Two slides keep a screwed plug housing from being undone without a tool; with 20,000 plugs a year that makes 40,000. Each runs along the plug's axis in a tunnel 12.2 mm wide and 4.2 high at its mouth, which starts 3 mm behind the flange's rear face (the datum) and ends 20 behind, where its draft has made it 0.36 mm narrower and lower; it must reach 2 mm into a flange pocket 12.8 wide and draw back 4 mm. A 3 mm screwdriver moves it through a slit in the roof, 8.1 to 14.9 behind the datum, and both tunnel sides have notches 2.8 mm wide at 13.8 and 17.8 to hold it at either end; undoing the housing with 5 Nm at 44.4 mm radius puts about 56 N sideways on each nose.

The slide has to run without grease and carry its own springs, so it is moulded in acetal.

The body is 11.6 mm wide and 3.6 mm thick, with 0.3 mm of play on every side at the tunnel's mouth and 0.12 mm at its end. The 56 N crosses about 42 mm² at the nose, 1.3 MPa. The nose is chamfered to find its pocket, with only a small chamfer on the corner that locks.

Two slots from the rear free a leaf 1.6 mm thick on each side, about 13 mm long. A pip 0.9 mm high on each leaf drops into the notches. Between notches, where the draft leaves 0.17 mm of play, the tunnel bends the leaf by 0.9 - 0.17 = 0.73 mm, which the 1.1 mm slot allows. I estimate 12 N to move the slide, to be tested.

The middle tongue is 0.4 mm longer than the leaves, so it takes the rear stop. A groove 1.4 mm wide and 1.8 mm deep across the top takes the screwdriver's blade.

CAD program (CadQuery, mm):

```python
"""Locking slide, drawn locked. z points to the plug's front, with the brief's datum at z = -4; x runs out from the plug's axis."""

import math

import cadquery as cq

DRAFT, PLAY = 0.6, 0.2
SLIDE_X, SLIDE_W, SLIDE_L, SLIDE_T = 42.6, 11.6, 18, 3.6
NOSE_Z = -2
NOSE_CHAMFER = 0.8
BLADE_T = 1.4
BLADE_Z = -13.5
LEAF_T, LEAF_GAP, LEAF_Z, PIP_L, PIP_H, PIP_RAMP, PIP_Z = 1.6, 1.1, -7, 3.3, 0.9, 33, -17.8
SLIDE_END_Z, LEAF_Y = NOSE_Z - SLIDE_L, SLIDE_W / 2 - LEAF_T - LEAF_GAP / 2

side_y = SLIDE_W / 2
tongue_y, leaf_y = LEAF_Y - LEAF_GAP / 2, LEAF_Y + LEAF_GAP / 2
gap_z = LEAF_Z - LEAF_GAP / 2
leaf_end_z = SLIDE_END_Z + 2 * PLAY
pip_tip = PIP_L / 2 - PIP_H / math.tan(math.radians(PIP_RAMP))
small, large = NOSE_CHAMFER / 2, NOSE_CHAMFER + PLAY  # small on the side that locks

# One detent leaf with its pip, from the gap round to the side of the slide
leaf = [
    (leaf_y, leaf_end_z),
    (side_y, leaf_end_z),
    (side_y, PIP_Z - PIP_L / 2),
    (side_y + PIP_H, PIP_Z - pip_tip),
    (side_y + PIP_H, PIP_Z + pip_tip),
    (side_y, PIP_Z + PIP_L / 2),
]
nose = [
    (side_y, NOSE_Z - large),
    (side_y - large, NOSE_Z),
    (-side_y + small, NOSE_Z),
    (-side_y, NOSE_Z - small),
]

slide = (
    cq.Workplane("YZ", origin=(SLIDE_X, 0, 0))
    .moveTo(-tongue_y, SLIDE_END_Z)  # the middle tongue is the longest, and takes the rear stop
    .lineTo(tongue_y, SLIDE_END_Z)
    .lineTo(tongue_y, gap_z)
    .threePointArc((LEAF_Y, LEAF_Z), (leaf_y, gap_z))  # frees the two detent leaves
    .polyline(leaf + nose + [(-y, z) for y, z in reversed(leaf)], includeCurrent=True)
    .lineTo(-leaf_y, gap_z)
    .threePointArc((-LEAF_Y, LEAF_Z), (-tongue_y, gap_z))
    .close()
    .extrude(SLIDE_T, taper=DRAFT)
)

# Chamfers under and over the nose, and the screwdriver's groove
nose_chamfers = (
    cq.Workplane("XZ")
    .pushPoints([(SLIDE_X, NOSE_Z), (SLIDE_X + SLIDE_T, NOSE_Z)])
    .polygon(4, 2 * NOSE_CHAMFER)
    .extrude(SLIDE_W, both=True)
)
groove = cq.Workplane("XY", origin=(SLIDE_X + SLIDE_T, 0, BLADE_Z)).box(SLIDE_T, 2 * LEAF_Y, BLADE_T)

result = slide.cut(nose_chamfers).cut(groove)
```
